- The job is to close the underside of a servo used outdoors and keep its circuit board pressed against a ledge.
- All heights are from the finished servo's underside, upwards.
- The body above is 40 x 20 mm, with ends of R50 and corners of R2. Its step ends at 2.7 and lies 0.7 inside that outline. A seal fills the gap from 3.3 to 3.8.
- The body has M2 threads on 34.5 x 15.7 mm. The screw heads are Ø3.5 x 1.4.
- The motor's tail is at 3.2, with solder tabs down to 2.2.
- The board's underside is at 3.7. It carries two foam strips, 3 mm thick when free, that this part must squeeze.
- Up to 4 mm may stand below the underside.
- 2,000 a year, opened now and then for repair.

A shallow tray does this job. I mill it from 6061-T6: the outside and screw holes first, then the tray and the rebate. At 2,000 a year that needs no dies, and the rebate has to fit the body's step closely in any case.

The floor is 1.5 mm thick. That leaves 0.7 mm under the motor's tabs and squeezes the foam from 3 to 2.2 mm. The rebate's floor at 2.7 meets the body metal to metal, so the seal's gap doesn't depend on how hard the screws are driven. The rebate has 0.02 mm of play a side.

The screw seats are sunk only 0.6 mm, which keeps 2.1 mm of metal under each head; the heads stand 0.8 mm proud. A Ø3 x 0.32 mm recess under each head squeezes a 0.4 mm O-ring by a fifth. The tray is the same at both ends, so the cover fits either way round after a repair.

The part in build123d (millimetres):

```python
"""Bottom cover."""

from functools import cache
from build123d import *

CASE_L = 40
CASE_W = 20
END_R, CORNER_R = 50, 2
LOWER_SEAM_Z = 3.3
SEAL_W = 0.7
STEP_H = 0.6
STEP_PLAY = 0.02
RIM_Z = LOWER_SEAM_Z - STEP_H
BOTTOM_BEVEL = 0.5
SCREW_X, SCREW_Y = 34.5, 15.7
RELIEF_R = 2.05
BOTTOM_SEAT_Z = 0.6
CLEAR_D = 2.2
GLAND_D = 3
GLAND_DEPTH = 0.32
ROOM_L, ROOM_W, ROOM_CORNER, ROOM_R = 37, 17.2, 4.7, 2.2
FLOOR_Z = 1.5


def level(z):
    return Plane.XY.offset(z)


def rim(part, z, radius=None):
    """The edges of a part that lie at one height; with a radius, only the circles of that size."""
    edges = [e for e in part.edges() if all(abs((e @ t).Z - z) < 1e-5 for t in (0, 0.3, 1))]
    return [e for e in edges if radius is None or e.geom_type == GeomType.CIRCLE and abs(e.radius - radius) < 1e-5]


def bowed_outline(length, end_r, inset=0):
    """Straight sides, bowed ends and round corners."""
    with BuildSketch() as outline:
        Rectangle(2 * length, CASE_W - 2 * inset)
        for end in (-1, 1):
            with Locations((end * (length / 2 - end_r), 0)):
                Circle(end_r - inset, mode=Mode.INTERSECT)
        fillet(outline.vertices(), CORNER_R - inset)
    return outline.sketch


@cache
def case_outline(inset=0):
    return bowed_outline(CASE_L, END_R, inset)


@cache
def corner_reliefs():
    """Room for the screw heads, open to the side and the end."""
    size = 5 * RELIEF_R
    with BuildSketch() as reliefs:
        with GridLocations(SCREW_X + size - 2 * RELIEF_R, SCREW_Y + size - 2 * RELIEF_R, 2, 2):
            RectangleRounded(size, size, RELIEF_R)
    return reliefs.sketch


def octagon(inset=0):
    """The inside of the case, clear of the screws in its corners."""
    with BuildSketch() as room:
        Rectangle(ROOM_L, ROOM_W - 2 * inset)
        chamfer(room.vertices(), ROOM_CORNER - inset)
    return room.sketch


@cache
def tray_room():
    with BuildSketch() as room:
        add(octagon())
        fillet(room.vertices(), ROOM_R)
    return room.sketch


@cache
def make_bottom_cover():
    with BuildPart() as cover:
        extrude(case_outline(), LOWER_SEAM_Z)
        chamfer(rim(cover, 0), BOTTOM_BEVEL)
        extrude(corner_reliefs(), BOTTOM_SEAT_Z, mode=Mode.SUBTRACT)
        # Rebate and tray
        for outline, z in ((case_outline(SEAL_W - STEP_PLAY), RIM_Z), (tray_room(), FLOOR_Z)):
            with BuildSketch(level(z)):
                add(outline)
            extrude(amount=LOWER_SEAM_Z, mode=Mode.SUBTRACT)
        with Locations(level(BOTTOM_SEAT_Z).reverse()), GridLocations(SCREW_X, SCREW_Y, 2, 2):
            CounterBoreHole(CLEAR_D / 2, GLAND_D / 2, GLAND_DEPTH)
    return cover.part


result = make_bottom_cover()
```
